- Rear wall of a robot's sensor head. It joins the two steel shells and carries the aerial. One per head, 100 heads a year.
- Datum: middle of the rear opening, x to the robot's left, y up, z into the head.
- The shells form a box of 140 x 80 mm outside and 138 x 78 mm inside, parted near y -1.
- Side screws enter 7 mm in from the shells' edge: 2.9 mm ones through the lower shell at y -10, 2.2 mm ones through the upper at y 7.
- Aerial socket at (-33, 21): 1/4-36 thread 11 mm long, with a hexagon 8 mm across and 2.5 mm thick inside, and a 2 mm nut outside.
- The aerial, 188 mm long and 26 g, is screwed on by hand and gets knocked.

Both shells must be held at the same corner, so one lug a side takes both screws. Each lug is 13 mm deep and 27 mm high and spans the parting line. The screws form their own threads in the nylon, so there are no inserts to fit. Printing makes lugs, lip and socket seat in one piece without a tool.

The wall is 3 mm thick and overhangs the shells by 0.5 mm, which covers their cut edges. Its outer edges are rounded by 2 mm. A lip 4 mm deep and 2.5 mm thick fits inside the shells with 0.2 mm of play and keeps both in line.

Screwing on the aerial would turn its socket. A hexagonal pocket 8.2 mm across holds it, set in a 13 mm boss that adds the 2.5 mm of depth. The full 3 mm wall stays under the nut, and 6 mm of thread is left for the aerial.

The part in build123d (millimetres):

```python
"""Head back."""

from build123d import *

SKIN = 1
PILOT = {2.2: 1.7, 2.9: 2.3}  # for thread-forming screws in nylon
LUG = 13
HEAD_L = 116
HEAD_W = 140
HEAD_H = 80
HEAD_PANEL_T = 3
HEAD_SCREW_XS = (-51, 48)
HEAD_SCREW_LOW = 30
HEAD_SCREW_HIGH = 47
ANTENNA_AT = (-33, 21)


def rounds(plane, d, places, start, end, mode=Mode.ADD):
    """Cylinders that stand on the plane from start to end."""
    with BuildSketch(plane.offset(start)) as section:
        with Locations(*places):
            Circle(d / 2)
    extrude(section.sketch, end - start, mode=mode)


def drill(plane, d, places, start=-200, end=200):
    rounds(plane, d, places, start, end, Mode.SUBTRACT)


def block(x0, x1, y0, y1, z0, z1, r=0, mode=Mode.ADD, plane=Plane.XY):
    """A box between the limits, its upright edges rounded by r."""
    with BuildSketch(plane.offset(z0)) as section:
        with Locations(((x0 + x1) / 2, (y0 + y1) / 2)):
            RectangleRounded(abs(x1 - x0), abs(y1 - y0), r) if r else Rectangle(abs(x1 - x0), abs(y1 - y0))
    extrude(section.sketch, z1 - z0, mode=mode)


def head_frame(depth, screw):
    """A lip inside the shells with a lug on each side; x across, y up, z into the head."""
    x, y = HEAD_W / 2 - SKIN, HEAD_H / 2 - SKIN
    low, high = HEAD_SCREW_LOW - HEAD_H / 2, HEAD_SCREW_HIGH - HEAD_H / 2
    block(-x + 0.2, x - 0.2, -y + 0.2, y - 0.2, 0, 4, 3)
    block(-x + 2.7, x - 2.7, -y + 2.7, y - 2.7, 0, 4, 1, Mode.SUBTRACT)
    for s in (-1, 1):
        block(s * (x - LUG), s * x, low - 5, high + 5, 0, depth)
        drill(Plane.YZ, PILOT[2.9], [(low, screw)], s * (x - 6), s * x)
        drill(Plane.YZ, PILOT[2.2], [(high, screw)], s * (x - 6.5), s * x)


with BuildPart() as back:
    head_frame(LUG, HEAD_L / 2 + HEAD_SCREW_XS[0])
    block(-HEAD_W / 2 - 0.5, HEAD_W / 2 + 0.5, -HEAD_H / 2 - 0.5, HEAD_H / 2 + 0.5, -HEAD_PANEL_T, 0, 4)
    fillet(back.edges().group_by(Axis.Z)[0], 2)
    rounds(Plane.XY, 13, [ANTENNA_AT], 0, 2.5)
    with BuildSketch():  # the pocket keeps the antenna's socket from turning
        with Locations(ANTENNA_AT):
            RegularPolygon(4.1, 6, major_radius=False)
    extrude(amount=2.5, mode=Mode.SUBTRACT)
    drill(Plane.XY, 6.5, [ANTENNA_AT])

result = back.part
```
